Under a treadmill ball, three small ball units carry the weight. Each sits in a round holder, and your part joins that holder to the end of an arm.

Datum is the centre of your part's top face; X points outward, away from the arm. The holder lies on this face. It is 55.5 mm across, with a spigot 29 mm in diameter and 6 mm long pointing down.

The arm comes in from -X. It is 20 mm wide and 12 mm thick, its top lies 2 mm below the face, and it ends at X = -16.5. One M3 screw at X = -23 comes up through the arm and into the holder, and its head reaches 15 mm below the face.

The whole ball and rat, 13.2 N, may rest on one unit for a moment. Hair, droppings and liquid fall into the holder from above and mustn't collect. 60 a year.

One screw has to hold three pieces, so the shape must stop them from turning. The cup is a disc 66.5 mm across and 21 mm high, with a slot for the arm cut from one side. The slot is 20.4 mm wide and holds the arm's flanks over about 15 mm of length. Only 2 mm of material lies over the arm, and the screw clamps it between arm and holder.

The slot is open below. The cup's 21 mm of height covers the arm and the screw's head.

A 29.4 mm hole runs right through the middle. It takes the holder's spigot, and whatever gets past the ball unit falls out underneath. Between hole and slot 1.6 mm remains.

The load is light, so PETG with a thin fill is enough. I print the cup on its top face: that gives the holder a flat seat, and the slot opens upward without support.

The model, in FreeCAD:

```python
"""Support cup."""

import FreeCAD as App
import Part
from FreeCAD import Vector

FIT = 0.2  # play a side where printed pieces plug together
EDGE = 0.5
CLEAR = {3: 3.4, 4: 4.5, 5: 5.5}  # ISO 273 clearance holes
CUP_D, CUP_H = 66.5, 21
ARM_W = 20
ARM_DROP = 2
ARM_TIP = -16.5
CUP_SCREW_AT = -23
HOLDER_SPIGOT_D = 29

base = Vector(0, 0, -CUP_H)
cup = Part.makeCylinder(CUP_D / 2, CUP_H, base)
cup = cup.cut(Part.makeCylinder(HOLDER_SPIGOT_D / 2 + FIT, CUP_H, base))  # takes the holder's spigot, and lets dirt fall through
rims = [e for e in cup.Edges if isinstance(e.Curve, Part.Circle)]
cup = cup.makeChamfer(EDGE, rims)

slot = Part.makeBox(
    CUP_D, ARM_W + 2 * FIT, CUP_H,
    Vector(ARM_TIP + FIT - CUP_D, -ARM_W / 2 - FIT, -ARM_DROP - CUP_H),
)  # slot for the arm, open below
screw = Part.makeCylinder(CLEAR[3] / 2, CUP_H + 2, Vector(CUP_SCREW_AT, 0, -CUP_H - 1))
cup = cup.cut(slot).cut(screw)

result = cup.removeSplitter()
Part.show(result)
```
